This is the turning face of a robot joint and the front half of its planet carrier. Depths in mm run back from the face.

- Link: six M3 screws on 27, from 30°; three 4 mm dowels on 24, from 0°.
- Bearing: bore 35, depth 2.5 to 7.5, inner ring 37.8 across. A 0.6 retaining ring of 34 bore sits in front.
- Planets: three, 19.76 across, on radius 12 from 0°; teeth from 8.25 to 14.25. With hubs and 9 mm washers they fill 7.0 to 15.5.
- Pins: 4 × 13.8, from 4.0 to 17.8.
- Sun: 5.84 across, front end at 8.0.
- Carrier plate: front face at 15.5, three M2 screws on 24.4, from 60°.

Peak torque is 7 N m, 194 N at each pin. Tilting puts 560 N between bearing and carrier plate. Keep it light. Yearly need: 10,000.

Three posts between the planets must carry 7 N m and the tilting load, and there is little room for them. I make flange and posts in one piece of 7075-T6: turned from bar, then milled from both faces.

The planets' rooms are 20.5 mm across, which clears the teeth by 0.37 mm and leaves posts 7.5 mm long for the M2 threads. Recesses 1 mm deep take the washers and hub ends.

Each pin is pressed into a blind hole 3 mm deep. The link's dowel hole lies on the same axis, and 0.9 mm of metal between them keeps the gear room closed.

A shoulder of 37.4 mm stops the bearing's inner ring from behind; the retaining ring's groove holds it from in front. Three pockets 7 mm deep and a blind centre bore take out weight. They leave a 1.0 mm web over the planets, and only 0.6 mm behind the groove.

The part in FreeCAD (millimetres):

```python
"""Output flange. Z runs forward from the rear ends of the posts; the face that the depths are taken from lies at z = 15.5."""

import math
import FreeCAD as App
import Part
from FreeCAD import Vector

COVER_H = 6.6
PLATE_H = 4.8
BARREL_H = 28.8
FRONT_H = 4.8
FLANGE_PROUD = 1
BREAK = 0.2
SEAM = 0.1
JOURNAL_PRESS = 0.005  # k5 seats of inner rings
Z_PLATE = COVER_H
Z_BARREL = Z_PLATE + PLATE_H
Z_FRONT = Z_BARREL + BARREL_H
Z_FACE = Z_FRONT + FRONT_H
Z_OUT = Z_FACE + FLANGE_PROUD
PITCH = {1.6: 0.35, 2: 0.4, 2.5: 0.45, 3: 0.5}
LIP_T = 1.5
OUT_BORE = 35
OUT_W = 5
SNAP_BORE = 34
SNAP_GROOVE_W = 0.65
Z_SNAP = Z_FACE - LIP_T
Z_OUT_BEARING = Z_SNAP - OUT_W
MODULE = 0.4
SUN_TEETH = 12
PLANET_TEETH = 48
PLANETS = 3
ORBIT = MODULE * (SUN_TEETH + PLANET_TEETH) / 2
PIN_D = 4
PIN_PRESS = 0.02
PIN_GRIP = 3
CAGE_L = 8
SHIM_T = 0.2
END_PLAY = 0.1
LINK_M, LINK_PCD, LINK_HOLES = 3, 27, 6
LINK_THREAD = 5
LINK_DOWEL_D = 4.02  # F7, for dowels of 4 m6
LINK_DOWEL_DEPTH = 3.1
CENTRE_D = 9.5
POCKET_IN, POCKET_OUT, POCKET_RIB, POCKET_BOSS_D, POCKET_FILLET = 6.5, 16.4, 2.5, 5.6, 1.5
POCKET_DEPTH, CENTRE_DEPTH = 7, 6
CARRIER_D, SHOULDER_T, HUB_RECESS_D, HUB_RECESS = 37.4, 0.5, 10, 1
PLANET_ROOM_D, POST_IN, POST_OD = 20.5, 10.2, 31.8
POST_M, POST_PCD, POST_ANGLE, POST_THREAD = 2, 24.4, 60, 5
Z_WEB = Z_OUT_BEARING - SHOULDER_T
Z_POST = Z_WEB + HUB_RECESS - CAGE_L - 2 * SHIM_T - END_PLAY


def polar(radius, angle):
    return Vector(radius * math.cos(math.radians(angle)), radius * math.sin(math.radians(angle)), 0)


def spaced(count, first=0):
    return [first + k * 360 / count for k in range(count)]


def around(shape, angles):
    """Copies of the shape, turned about the Z axis."""
    return [shape.rotated(Vector(0, 0, 0), Vector(0, 0, 1), angle) for angle in angles]


def from_below(shape):
    return shape.rotated(Vector(0, 0, 0), Vector(1, 0, 0), 180)


def turned(points):
    """Solid of revolution about Z, from points (radius, height)."""
    corners = [Vector(r, 0, z) for r, z in points]
    face = Part.Face(Part.makePolygon(corners + corners[:1]))
    return face.revolve(Vector(0, 0, 0), Vector(0, 0, 1), 360)


def drilled_depth(size, thread):
    return thread + 2 * PITCH[size]


def countersunk_hole(radius, sink_radius, depth):
    """Hole down from z = 0, with a countersink of 90 degrees."""
    return turned([(0, 0), (sink_radius, 0), (radius, radius - sink_radius), (radius, -depth), (0, -depth)])


def tapped_hole(size, thread):
    drill = (size - PITCH[size]) / 2
    depth = drilled_depth(size, thread)
    return turned([(0, 0), (size / 2 + SEAM, 0), (size / 2, -SEAM), (size / 2, -thread),
                   (drill, -thread), (drill, -depth), (0, -depth)])


def toward(centre, point, radius):
    return centre + (point - centre).normalize() * radius


def arc(centre, start, end):
    """The shorter arc about centre from start to end."""
    middle = toward(centre, (start + end) * 0.5, (start - centre).Length)
    return Part.Arc(start, middle, end).toShape()


top, web = Z_OUT - Z_POST, Z_WEB - Z_POST
shoulder = Z_OUT_BEARING - Z_POST
journal = (OUT_BORE + JOURNAL_PRESS) / 2
FLANGE_PROFILE = [
    (0, 0), (POST_OD / 2, 0), (POST_OD / 2, web), (CARRIER_D / 2, web), (CARRIER_D / 2, shoulder),
    (journal, shoulder), (journal, top - BREAK), (journal - BREAK, top),
    (CENTRE_D / 2 + SEAM, top), (CENTRE_D / 2, top - SEAM),
    (CENTRE_D / 2, top - CENTRE_DEPTH), (0, top - CENTRE_DEPTH)]
LINK_ANGLES = spaced(LINK_HOLES, 180 / LINK_HOLES)
PIN_ANGLES = spaced(PLANETS)
POST_ANGLES = spaced(PLANETS, POST_ANGLE)


def pocket_outline():
    """One pocket of the flange, along +x, between the ribs and bosses of two threads."""
    origin = Vector(0, 0, 0)
    boss_r = POCKET_BOSS_D / 2
    # centres of the corner fillets, along the rib and across from its middle
    beside = POCKET_RIB / 2 + POCKET_FILLET
    inner_along = math.sqrt((POCKET_IN + POCKET_FILLET) ** 2 - beside ** 2)
    boss_along = LINK_PCD / 2 - math.sqrt((boss_r + POCKET_FILLET) ** 2 - beside ** 2)
    outer_r = POCKET_OUT - POCKET_FILLET
    outer_along = (outer_r ** 2 + (LINK_PCD / 2) ** 2 - (boss_r + POCKET_FILLET) ** 2) / LINK_PCD
    outer_across = math.sqrt(outer_r ** 2 - outer_along ** 2)

    sides, inner_ends, outer_ends = [], [], []
    for side in (-1, 1):
        along = polar(1, side * LINK_ANGLES[0])
        across = polar(1, side * (LINK_ANGLES[0] - 90))
        boss = along * (LINK_PCD / 2)
        a = along * inner_along + across * beside
        b = along * boss_along + across * beside
        c = along * outer_along + across * outer_across
        p1 = toward(origin, a, POCKET_IN)
        p2 = a - across * POCKET_FILLET
        p3 = b - across * POCKET_FILLET
        p4 = toward(boss, b, boss_r)
        p5 = toward(boss, c, boss_r)
        p6 = toward(origin, c, POCKET_OUT)
        sides.append([arc(a, p1, p2), Part.LineSegment(p2, p3).toShape(), arc(b, p3, p4),
                      arc(boss, p4, p5), arc(c, p5, p6)])
        inner_ends.append(p1)
        outer_ends.append(p6)
    right, left = sides
    edges = right + [arc(origin, *outer_ends)] + left[::-1] + [arc(origin, *inner_ends)]
    return Part.Face(Part.Wire(edges))


part = turned(FLANGE_PROFILE)

pocket = pocket_outline().translated(Vector(0, 0, top - POCKET_DEPTH)).extrude(Vector(0, 0, POCKET_DEPTH))
part = part.cut(around(pocket, POST_ANGLES))

# leaves three posts between the planets
planet_room = Part.makeCylinder(PLANET_ROOM_D / 2, web, Vector(ORBIT, 0, 0))
part = part.cut([Part.makeCylinder(POST_IN, web)] + around(planet_room, PIN_ANGLES)).removeSplitter()

hub_recess = Part.makeCylinder(HUB_RECESS_D / 2, web + HUB_RECESS)
part = part.cut([hub_recess] + around(hub_recess.translated(Vector(ORBIT, 0, 0)), PIN_ANGLES))

pin_hole = from_below(countersunk_hole((PIN_D - PIN_PRESS) / 2, PIN_D / 2 + BREAK, PIN_GRIP))
part = part.cut(around(pin_hole.translated(Vector(ORBIT, 0, web + HUB_RECESS)), PIN_ANGLES))

# groove for the retaining ring
z_groove = Vector(0, 0, Z_SNAP - Z_POST)
groove = Part.makeCylinder(CARRIER_D / 2, SNAP_GROOVE_W, z_groove).cut(
    Part.makeCylinder(SNAP_BORE / 2, SNAP_GROOVE_W, z_groove))
part = part.cut(groove)

dowel_hole = countersunk_hole(LINK_DOWEL_D / 2, LINK_DOWEL_D / 2 + SEAM, LINK_DOWEL_DEPTH)
part = part.cut(around(dowel_hole.translated(Vector(ORBIT, 0, top)), PIN_ANGLES))

link_hole = tapped_hole(LINK_M, LINK_THREAD)
part = part.cut(around(link_hole.translated(Vector(LINK_PCD / 2, 0, top)), LINK_ANGLES))

post_hole = from_below(tapped_hole(POST_M, POST_THREAD))
part = part.cut(around(post_hole.translated(Vector(POST_PCD / 2, 0, 0)), POST_ANGLES))

result = part.removeSplitter()
Part.show(result)
```
